A belt pulley behind a robot's elbow drives a gearbox in the wrist, and this shaft joins them. Measure from the shoulder inside the pulley's bore. The bore is 28 mm, grips for 14 mm, is relieved up to 25 mm, and has a keyway 3 mm wide.

At the far end waits a hardened stub shaft with an external involute spline: module 0.5, 47 teeth, pressure angle 20 degrees, beginning at 465 mm, with full teeth from 468 to 480 mm. A bearing seat follows at 490 mm. The wrist must pull off forwards, so this end has to slide free.

Another shaft, 20.6 mm thick, turns at its own speed through the middle. Outside, the tightest opening is 43 mm, but at 88 mm the elbow motor's turning pinion crosses only 17.7 mm from the axis. Torque peaks at 1.7 N m, at up to 4,570 rpm. Dry, greased spline. 400 a year.

Because another shaft runs through it, this one is a tube. I saw 480 mm from 42CrMo4 tube of 28.6 mm with a 3 mm wall. Its bore leaves about 1 mm all round the inner shaft, and its outside clears the elbow motor's pinion by 3.5 mm.

At the pulley end the outside is ground to 28.02 mm over 26 mm, a light press in the pulley, with a 1 mm cone to lead it in. A keyway, 3 mm wide, 10 mm long and 1.4 mm deep, carries the torque and still leaves 1.3 mm of wall.

At the wrist end a socket of 47 teeth is shaped 16.5 mm deep. It covers all 12 mm of the stub's full teeth and slides off with the wrist. Over its tooth spaces 1.9 mm of wall remains. These spaces reach 1.1 mm deeper than the tube's bore, so a broach can't pass, and if they ended blind in the wall, a shaping tool couldn't run out. So a groove is turned inside the tube behind them, 25 mm across, from 459.5 to 463.5 mm, which leaves 1.8 mm of wall.

At 1.7 N m strength hardly matters, but speed does. A tube this wide whirls at about 19,000 rpm over its length, four times what it runs at.

CAD program (CadQuery, mm):

```python
"""A4 shaft. z runs toward the wrist; the shoulder in the pulley, from which the brief measures, is at z = -88."""

import math
import cadquery as cq

PRESS = 0.02
KEY_D, KEY_W, KEY_DEPTH, KEY_L = 28, 3, 1.4, 10  # shaft, width, depth in the shaft, length
KEY_Z = -80
SPLINE_MODULE = 0.5
SPLINE_LEAD = 3
RUN_OUT = (25, 4)  # groove behind a socket's teeth, where the shaping tool runs out: diameter and width
A4_SPLINE = (47, 377, 395)

D, WALL = 28.575, 3
SEAT_D, SEAT_START, SEAT_END = 28 + PRESS, -88, -62
TEETH, SOCKET_START, SOCKET_END = A4_SPLINE[0], A4_SPLINE[1] - 1.5, A4_SPLINE[2] - SPLINE_LEAD


def polar(r, angle):
    return r * math.cos(math.radians(angle)), r * math.sin(math.radians(angle))


def gear_outline(module, teeth, on, addendum=1.25):
    """Involute teeth, 20 degrees."""
    pitch_r, pressure = module * teeth / 2, math.radians(20)
    base, root, tip = pitch_r * math.cos(pressure), pitch_r - 1.25 * module, pitch_r + addendum * module
    middle = (root + tip) / 2

    def half(r):
        roll = math.acos(base / r)
        return math.degrees(math.pi / (2 * teeth) + math.tan(pressure) - pressure - math.tan(roll) + roll)

    outline = on.moveTo(*polar(root, -half(root)))
    for k in range(teeth):
        a, b = 360 * k / teeth, 360 * (k + 1) / teeth
        outline = (
            outline.threePointArc(polar(middle, a - half(middle)), polar(tip, a - half(tip)))
            .lineTo(*polar(tip, a + half(tip)))
            .threePointArc(polar(middle, a + half(middle)), polar(root, a + half(root)))
        )
        if k < teeth - 1:
            outline = outline.lineTo(*polar(root, b - half(root)))
    return outline.close()


bore_r = D / 2 - WALL

shaft = (
    cq.Workplane("XZ")
    .polyline([
        (bore_r, SEAT_START),
        (SEAT_D / 2 - 0.2, SEAT_START),
        (SEAT_D / 2, SEAT_START + 1),
        (SEAT_D / 2, SEAT_END),
        (D / 2, SEAT_END),
        (D / 2, SOCKET_END),
        (bore_r, SOCKET_END),
    ])
    .close()
    .revolve(360, (0, 0), (0, 1))
)

socket = gear_outline(SPLINE_MODULE, TEETH, cq.Workplane("XY", origin=(0, 0, SOCKET_START))).extrude(SOCKET_END - SOCKET_START)

run_out = (
    cq.Workplane("XY", origin=(0, 0, SOCKET_START - RUN_OUT[1]))
    .circle(RUN_OUT[0] / 2)
    .extrude(RUN_OUT[1])
)

keyway = (
    cq.Workplane(cq.Plane(origin=(KEY_D / 2 - KEY_DEPTH, 0, KEY_Z), xDir=(0, 0, 1), normal=(1, 0, 0)))
    .slot2D(KEY_L, KEY_W)
    .extrude(KEY_DEPTH + 1)
)

result = shaft.cut(socket).cut(run_out).cut(keyway)
```
